This is the visible half of a 124 mm mecanum wheel. It must hold the outer ends of eleven roller pins and close onto the inner half. From the wheel's middle plane, with z outward, the pins cross at 45 degrees on a 52.5 mm radius, evenly spaced from 0 degrees. Seen from outside, they lean counter-clockwise on their way out. Each 2 mm pin slides in from outside. Its last 4 mm, from 24.2 to 28.2 mm beyond the roller's middle, is knurled to 2.15 mm and must grip here; the roller ends at 23.5 mm. The inner half offers three 6.5 mm posts on a 23 mm radius, at 0 and ±130.9 degrees, ending at z = −8 and bored for 2.9 mm tapping screws with 5.5 mm heads. A 6.95 mm hub stem ends at z = 2.5, where a 9.4 mm screw flange seats on it. Each pin brings up to 38 N across, and each roller 28 N along it. The yearly need is 1,000, and the wheel may be 55 mm wide.

Each pin has to enter at 45 degrees, which a flat face would block. The face therefore has eleven valleys, each with a 4.5 mm lug square to its pin and a ramp that leaves the way clear. These slopes open along the axle, so a plain two-half mould makes the shell in ABS with 2.5 mm walls.

The pin holes are drilled afterwards in a jig, at 2.05 mm. The shank slips through, while the knurl's crests bite 0.05 mm into the wall all round. A countersink at each mouth guides the pin in.

In the middle a 2.5 mm web ends level with the hub stem, so the wheel screw traps the shell without squeezing it. The web's 7.4 mm hole clears the stem and leaves the centring to the inner half.

Three deep cups reach over the posts by 2 mm and locate the halves on each other. Their uneven spacing lets the shells close in one position only, which keeps the lugs in line.

CAD program (CadQuery, mm):

```python
"""Right outer shell."""

import cadquery as cq
from math import cos, radians, sin, tan

DRAFT = 1
WHEEL_R = 62
WHEEL_W = 50
ROLLERS = 11
ROLLER_STEP = 360 / ROLLERS
ROLLER_ANGLE = 45
ROLLER_CIRCLE_R = 52.5
CORE_L = 44
BUSH_FLANGE_T = 1
THRUST_H = 0.5
ROLLER_PLAY = 0.3
LUG_HOLE = 2.05
LUG_MOUTH = 2.8
SHELL_WALL, LUG_T = 2.5, 4.5
LUG_IN = CORE_L / 2 + BUSH_FLANGE_T + THRUST_H + ROLLER_PLAY
FACE_Z = WHEEL_W / 2
RIM_R, RIM_DRAFT = 56, 6
LOBE_R, LOBE_CIRCLE_R, LOBE_ANGLE = 6, 53, 19
VALLEY_ANGLE, VALLEY_SLOPE = 25, 35
DISH_R, DISH_DEPTH = 32, 4
WHEEL_BOSS_D = 20
DRUM_R, DRUM_WALL, RIB_T, RIB_Z = 38, 1.5, 1.2, 6
OUTER_TUBE_D = 17
HUB_CUP_D = 11
STEM_CLEAR = 7.4
SHELL_SCREW_R, SHELL_SCREW_ANGLES = 23, (0, 4 * ROLLER_STEP, -4 * ROLLER_STEP)  # uneven: the shells close one way only
RIB_ANGLES = (2 * ROLLER_STEP, 180, -2 * ROLLER_STEP)
POST_D = 6.5
POST_Z = 8
POST_NEST = 2
POST_PLAY = 0.3
SCREW_CUP_D = 10
SCREW_CUP_BORE = 6.4
M3_CLEAR = 3.4


def polar(r, angle):
    return r * cos(radians(angle)), r * sin(radians(angle))


def turned(*points):
    """A profile of (radius, z) points, revolved about z."""
    return cq.Workplane("XZ").polyline(points).close().revolve(360, (0, 0, 0), (0, 1, 0))


def about_z(part, angle):
    return part.rotate((0, 0, 0), (0, 0, 1), angle)


def drafted(d, z0, z1, draft=DRAFT):
    """A round boss or core, d across at z0, that grows by the draft on its way to z1."""
    far = d / 2 + abs(z1 - z0) * tan(radians(draft))
    return turned((0, z0), (d / 2, z0), (far, z1), (0, z1))


def lug_face(k):
    """Where pin k passes the outer face of its lug; z points out of the plastic."""
    lean, rise = polar(1, 90 - ROLLER_ANGLE)
    x, y = polar(1, k * ROLLER_STEP)
    out, pin = cq.Vector(x, y, 0), cq.Vector(-y * lean, x * lean, rise)
    return cq.Plane(out * ROLLER_CIRCLE_R + pin * (LUG_IN + LUG_T), xDir=out, normal=pin)


def above(plane, wall):
    """A block that fills the space above a plane sunk by the wall."""
    return cq.Workplane(plane).workplane(offset=-wall).rect(500, 500).extrude(300)


def valley(lug_wall, ramp_wall):
    """The wedge between a lug and the ramp to the next one, deepened by the two walls."""
    lug = lug_face(0)
    way = cq.Vector(*polar(1, VALLEY_ANGLE), 0)
    across = cq.Vector(*polar(1, VALLEY_ANGLE + 90), 0)
    floor = []
    for r in (DISH_R, RIM_R):
        foot = way * r
        floor.append(foot + cq.Vector(0, 0, (lug.origin - foot).dot(lug.zDir) / lug.zDir.z))
    climb = across * cos(radians(VALLEY_SLOPE)) + cq.Vector(0, 0, sin(radians(VALLEY_SLOPE)))
    ramp = cq.Plane(floor[0], normal=(floor[1] - floor[0]).cross(climb))
    wedge = (
        cq.Workplane("XY")
        .center(WHEEL_R + 8, 0)
        .rect(2 * (WHEEL_R - 12), WHEEL_R)
        .extrude(FACE_Z + 1)
    )
    return about_z(wedge, VALLEY_ANGLE).intersect(above(lug, lug_wall)).intersect(above(ramp, ramp_wall))


def cut_valleys(body, lug_wall, ramp_wall):
    wedge = valley(lug_wall, ramp_wall)
    for k in range(ROLLERS):
        body = body.cut(about_z(wedge, k * ROLLER_STEP))
    return body


def dished(r, wall):
    """A disc with the wheel's dished face, that much below the outside."""
    top = FACE_Z - wall
    return turned((0, 0), (r, 0), (r, top), (DISH_R, top), (WHEEL_BOSS_D / 2, top - DISH_DEPTH), (0, top - DISH_DEPTH))


def shell_room(r=WHEEL_R + 4):
    """All that lies behind the shell's wall."""
    return cut_valleys(dished(r, SHELL_WALL), LUG_T, SHELL_WALL)


def shell_skin():
    """The outside of a shell as one solid: lobed rim, dished face, eleven valleys."""
    skin = drafted(2 * RIM_R, FACE_Z, 0, draft=RIM_DRAFT)
    lobe = drafted(2 * LOBE_R, FACE_Z, 0, draft=RIM_DRAFT).translate((LOBE_CIRCLE_R, 0, 0))
    for k in range(ROLLERS):
        skin = skin.union(about_z(lobe, LOBE_ANGLE + k * ROLLER_STEP))
    skin = skin.intersect(dished(WHEEL_R + 4, 0))
    return cut_valleys(skin, 0, 0)


def shell_body(tube_d):
    """What both shells share: the zigzag wall, the drum, the tube in the middle and three ribs."""
    top, lean = FACE_Z - SHELL_WALL / 2, tan(radians(DRAFT))
    skin = shell_skin()
    inner = DRUM_R - DRUM_WALL
    drum = turned((inner, 0), (DRUM_R, 0), (DRUM_R + top * lean, top - 1), (inner - top * lean, top - 1))
    body = skin.cut(shell_room()).union(drum).union(drafted(tube_d, 0, top - DISH_DEPTH))
    rib_start, rib_end = tube_d / 2 - 1, inner + DRUM_WALL / 2
    rib = (
        cq.Workplane("XY", origin=(0, 0, RIB_Z))
        .center((rib_start + rib_end) / 2, 0)
        .rect(rib_end - rib_start, RIB_T)
        .extrude(top - RIB_Z, taper=-0.6)
    )
    for angle in RIB_ANGLES:
        body = body.union(about_z(rib, angle))
    return body.intersect(skin)


SHELL_SCREWS = [polar(SHELL_SCREW_R, a) for a in SHELL_SCREW_ANGLES]
POST_TOP = FACE_Z - SHELL_WALL - 1


def outer_moulding():
    shell = shell_body(OUTER_TUBE_D)
    boss = drafted(SCREW_CUP_D, -POST_Z - POST_NEST, POST_TOP + 1)
    nest = drafted(POST_D + POST_PLAY, -POST_Z, -POST_Z - POST_NEST, draft=2)
    cup = drafted(SCREW_CUP_BORE, SHELL_WALL - POST_Z, FACE_Z)
    for x, y in SHELL_SCREWS:
        shell = shell.union(boss.translate((x, y, 0)))
    for x, y in SHELL_SCREWS:
        shell = shell.cut(nest.translate((x, y, 0)))
    shell = (
        shell.copyWorkplane(cq.Workplane("XY", origin=(0, 0, FACE_Z)))
        .pushPoints(SHELL_SCREWS)
        .hole(M3_CLEAR)
    )
    shell = shell.cut(drafted(HUB_CUP_D, SHELL_WALL, FACE_Z))
    for x, y in SHELL_SCREWS:
        shell = shell.cut(cup.translate((x, y, 0)))
    return shell


def lug_hole(depth):
    mouth = (LUG_MOUTH - LUG_HOLE) / 2
    return turned((0, mouth), (LUG_MOUTH / 2 + mouth, mouth), (LUG_HOLE / 2, -mouth), (LUG_HOLE / 2, -depth), (0, -depth))


def make_right_outer_shell():
    shell = (
        outer_moulding()
        .copyWorkplane(cq.Workplane("XY", origin=(0, 0, FACE_Z)))
        .pushPoints([(0, 0)])
        .hole(STEM_CLEAR)
    )
    hole = lug_hole(LUG_T + 1).val()
    for k in range(ROLLERS):
        shell = shell.cut(cq.Workplane(obj=hole.moved(lug_face(k).location)))
    return shell


result = make_right_outer_shell()
```
